Four of these stand on a robot's deck, one at each corner. They join the side covers and carry the lid.

Measured from the body's outer corner and the deck's top:
- The visible face follows the body's 25 mm corner radius and ends 32 mm along each side.
- Covers 6 mm thick start 0.7 mm further on, flush outside. Each is held by M4 screws 43 mm from the corner, 14 and 84 mm up.
- The lid lies 104 mm up. Lid and deck each have an M4 screw at (23, 23).
- The deck has 4.6 mm locating holes at (12, 28) and (28, 12).
- Keep within 60 mm of the corner along both sides, because electrical units stand beyond.
- Someone may sit on the lid above one corner: 700 N.
- The covers come off for service. Indoors, 160 a year.

Screws enter this piece from four directions, and it has a rounded face and thin wings. Milling would take several settings, and 160 a year don't pay for a mould. I print it in black PA12 powder, where such shapes cost nothing extra.

The wings reach 52 mm from the corner, behind the covers. Threads cut in nylon would wear at each service, so all six screws get brass inserts in 5 mm holes. Material is needed only round these, so the top and bottom 26 mm are solid and the 52 mm between are hollowed from behind. There the face is 10 mm thick and the wings 4 mm. That section still has about 600 mm², so 700 N makes little more than 1 MPa on average.

Two 4 mm pegs, 2.5 mm long, drop into the deck's holes. They keep the corner square while its single screw is tightened.

The part in build123d (millimetres):

```python
"""Upper corner."""

from build123d import *

DOWN = (Align.CENTER, Align.CENTER, Align.MAX)
HEIGHT = 280
CORNER_R = 25
SEAM = 32
CORNER_SCREW, PANEL_SCREW = 23, 43  # from the body's corner
PEGS = ((12, 28), (28, 12))
PEG_D = 4
INSERT_D, INSERT_L = 5, 8
DECK_Z, DECK_T = 160, 10
TOP_T = 6
DECK_TOP, TOP_Z = DECK_Z + DECK_T, HEIGHT - TOP_T
PANEL_T = 3
PANEL_SCREW_Z = (184, 254)


def outline(points):
    """A flat outline through corners (x, y) or (x, y, radius)."""
    turning = sum(a[0] * b[1] - b[0] * a[1] for a, b in zip(points, points[1:] + points[:1]))
    with BuildSketch() as flat:
        Polygon(*[p[:2] for p in (points if turning > 0 else points[::-1])], align=None)
        for x, y, *radius in points:
            if radius:
                fillet(flat.vertices().sort_by_distance((x, y, 0))[0], radius[0])
    return flat.sketch


def window(xs, ys, radius):
    return outline([(xs[0], ys[0], radius), (xs[1], ys[0], radius), (xs[1], ys[1], radius), (xs[0], ys[1], radius)])


def facing(point, way, x=None):
    """A place whose z points that way."""
    return Plane(origin=point, x_dir=x, z_dir=way).location


def bore(places, d, depth):
    """Holes that run from each place down its z, in the piece that is being built."""
    with Locations(*places):
        Cylinder(d / 2, depth, align=DOWN, mode=Mode.SUBTRACT)


def under(points, z):
    return [facing((x, y, z), (0, 0, -1)) for x, y in points]


def corner_outline(rebate, wing, back):
    """A corner piece from above: its round face, then a wing behind the panel on each side."""
    half = [(SEAM, 0), (SEAM, rebate), (wing, rebate), (wing, back, 2), (SEAM, back + 2, 3)]
    return outline([(0, 0, CORNER_R)] + half + [(SEAM, SEAM, 8)] + [(p[1], p[0], *p[2:]) for p in half[::-1]])


def corner_fittings(high, shell, solid):
    """The hollow back, the pegs and the two upright insert holes of the corner piece that is being built."""
    extrude(Pos(0, 0, solid) * window((shell, 99), (shell, 99), CORNER_R - shell), high - 2 * solid, mode=Mode.SUBTRACT)
    with Locations(*PEGS):
        Cylinder(PEG_D / 2, 2.5, align=DOWN)
    bore(inserts_of(high), INSERT_D, INSERT_L + 4)


def inserts_of(high):
    return [Pos(CORNER_SCREW, CORNER_SCREW, high), *under([(CORNER_SCREW, CORNER_SCREW)], 0)]


def corner_inserts(depth):
    """Where the panels' screws enter an upper corner."""
    return [facing(at, way) for z in PANEL_SCREW_Z for at, way in (((PANEL_SCREW, depth, z - DECK_TOP), (0, -1, 0)), ((depth, PANEL_SCREW, z - DECK_TOP), (-1, 0, 0)))]


with BuildPart() as corner:
    extrude(corner_outline(2 * PANEL_T, 52, 19), TOP_Z - DECK_TOP)
    corner_fittings(TOP_Z - DECK_TOP, 10, 26)
    bore(corner_inserts(2 * PANEL_T), INSERT_D, INSERT_L + 2)

result = corner.part
```
